At each end of a rodless cylinder's piston, a seal must hold 8 bar, with short peaks of about 21 bar, always from the outer side. It runs in a greased bore of 32 mm diameter, toleranced H11. Across the bore's top lies a flat steel band whose underside is 14.7 mm from the axis, and the seal must press that band up onto its seat.

The groove is 5.5 mm long, on a neck of 24 mm diameter with a flat 10.9 mm above the axis; the flange behind it is 30.6 mm in diameter, with a flat 14.2 mm above the axis, and meets the neck in a round of 0.6 mm radius. Speeds reach 2 m/s and temperatures run from -10 to 60 °C. Two per piston make 10,000 a year.

Pressure comes from one side only, so a cup seal fits: its two lips open toward the air and are spread by it. Polyurethane stands the wear and the pressure peaks better than soft rubber would at the gap beside the flange.

A round seal would not follow the band, so the whole section is carried round the neck and over its flat. Free, the outer lip stands 0.4 mm into the round bore, more than the 0.08 mm that H11 can add to the radius. Under the band it stands 0.6 mm in, and so presses the band home. The inner lip grips the neck by about 0.3 mm.

A 2 mm web joins the lips at the heel, whose back edge clears the round bore by 0.3 mm. The seal is 5 mm long, which leaves 0.5 mm in the groove. It is filled from the heel and parted at the lips' edges, so no gate mark touches a sealing face.

The heel's inner edge, 0.1 mm off the neck, has a 0.6 mm chamfer all the way round. Left sharp, it would meet the round at the flange's foot and hold the heel up to 0.27 mm off the flange; the chamfer clears that round, so the heel lies flat.

The part in OpenSCAD (millimetres):

```openscad
// Piston seal. A cup seal with a flat, which presses the sealing band onto its seat.

$fn = 144;

FLAT_DROP = 1.1;  // seals, their seats and their flanges have a flat this deep under the band
FLAT_BLEND = 3;
NECK_D = 24;
SEAL_WEB = 2;
WEB_ROUND = 0.5;
// places as [radius, place along the axis]
PISTON_SEAL = [[12.1, 0.6], [12.7, 0],  // this chamfer clears the round at the flange's foot: the heel lies flat
               [15.7, 0], [16.4, 4.6], [15.5, 5], [14.6, SEAL_WEB], [13.4, SEAL_WEB], [12.6, 5], [11.7, 4.6]];

function unit(v) = v / norm(v);
function polar(r, angle) = r * [cos(angle), sin(angle)];

// The points that round an inner corner of a counterclockwise outline.
function rounded(before, corner, after, r) =
    let (u = unit(before - corner),
         v = unit(after - corner),
         half = acos(u * v) / 2,
         middle = unit(u + v),
         centre = corner + middle * r / sin(half),
         facing = atan2(-middle[1], -middle[0]),
         n = ceil((180 - 2 * half) * $fn / 360))
    [for (i = [0 : n]) centre + polar(r, facing + (90 - half) * (1 - 2 * i / n))];

// Stations along an arc, each [centre, radius, angle]; skip = 1 leaves out both ends.
function arc(centre, radius, from, to, skip = 0) =
    let (n = ceil((to - from) * $fn / 360))
    [for (i = [skip : n - skip]) [centre, radius, from + (to - from) * i / n]];

// A circle with a flat on top, as the bore has.
function flatted(radius, drop = FLAT_DROP, blend = FLAT_BLEND) =
    let (y = radius - drop - blend,
         x = sqrt(pow(radius - blend, 2) - y * y),
         a = atan2(y, x))
    concat(arc([x, y], blend, a, 90),
           arc([-x, y], blend, 90, 180 - a),
           arc([0, 0], radius, 180 - a, 360 + a, skip = 1));

// A section of [radius, place along the axis], carried round the piston's neck and over its flat.
module round_the_neck(section) {
    path = flatted(NECK_D / 2, blend = FLAT_BLEND / 2);
    m = len(section);
    n = len(path);
    points = [for (s = path, p = section)
        let (q = s[0] + polar(s[1] + p[0] - NECK_D / 2, s[2]))
        [p[1], q[0], q[1]]];
    faces = [for (i = [0 : n - 1], j = [0 : m - 1])
        let (next_i = (i + 1) % n, next_j = (j + 1) % m)
        [i * m + j, i * m + next_j, next_i * m + next_j, next_i * m + j]];
    polyhedron(points, faces, convexity = 6);
}

cup_section = [for (i = [0 : len(PISTON_SEAL) - 1])
    let (p = PISTON_SEAL[i])
    each p[1] == SEAL_WEB
        ? rounded(PISTON_SEAL[i - 1], p, PISTON_SEAL[i + 1], WEB_ROUND)
        : [p]];

round_the_neck(cup_section);
```
